The tank of a spraying robot stands inside a square, tapering cover. Please design its rear half; the front half is a separate piece. They are welded together down the rear right and front left corners and across the top between them, and then painted as one. Heights are from the cover's lower edge.

The tank is 236 square, corners 40, and its top is at 297. A foam cushion on it reaches 305 when free, and the cover should squeeze it by about 2. The cover stands on a band 260 square, corners 43, and drops over a step on it, 250.8 square and 16 high. A 50 mm pipe rises through the middle of the top, and a flange 150 across, screwed down on that pipe, clamps the cover in place. The flange's underside is at 306.

Spills and disinfectant wipes are daily events. Yearly quantity 200.

The half is an L-shaped trough with half a top, thermoformed in ABS. With the seam on the corners it lies open across the diagonal. Its surface is then about 1.7 times its opening, so sheet of little more than 5 mm can leave a 3 mm wall.

Outside it is 260 square at the foot, flush with the band, and 249 at the top, 306 higher. The top still clears the tank by 3.5 a side. Inside, the foot is 254, so the cover slips over the step with 1.6 of play all round.

The top is 3 thick, with its underside at 303. That squeezes the cushion by 2, so spills stay out, and part of the flange's clamping force holds the tank down. The rest goes down the walls to the band.

The upper edge is rounded with 6. A 51 mm hole round the pipe is routed half in this piece, half in the other. The seam crosses the top as well, and is welded there too, since beyond the flange and the cushion an open joint would let spills in. After welding, the corners and the top are dressed flush and the tower is painted, which hides the seam.

CAD program (CadQuery, mm):

```python
"""Tower."""

import cadquery as cq

WALL = 3  # covers
EDGE_R = 6  # formed edges
SEAM_Z = 523
TOWER_W = 260
TOWER_R = 43
TOWER_Z, TOWER_TOP_W = 829, 249
PIPE_D = 50

TOWER_H = TOWER_Z - SEAM_Z
TOWER_HOLE = PIPE_D + 1
TOWER_TAPER = (TOWER_W - TOWER_TOP_W) / 2 / TOWER_H


def section(z, inset):
    """The tower's rounded square at one height."""
    inset += z * TOWER_TAPER
    width = TOWER_W - 2 * inset
    sketch = cq.Sketch().rect(width, width).vertices().fillet(TOWER_R - inset).reset()
    return sketch.moved(cq.Location(cq.Vector(0, 0, z)))


def tower_body(inset=0, past=0):
    return (
        cq.Workplane("XY")
        .placeSketch(section(-past, inset), section(TOWER_H - inset, inset))
        .loft(ruled=True)
        .faces(">Z")
        .edges()
        .fillet(EDGE_R - inset)
    )


side = -1

half = (
    cq.Workplane("XY")
    .polyline([(-TOWER_W, TOWER_W), (TOWER_W, -TOWER_W), (side * TOWER_W, side * TOWER_W)])
    .close()
    .extrude(TOWER_H)
)

result = (
    tower_body()
    .cut(tower_body(WALL, 1))
    .cut(cq.Workplane("XY").circle(TOWER_HOLE / 2).extrude(TOWER_H + 1))
    .intersect(half)
)
```
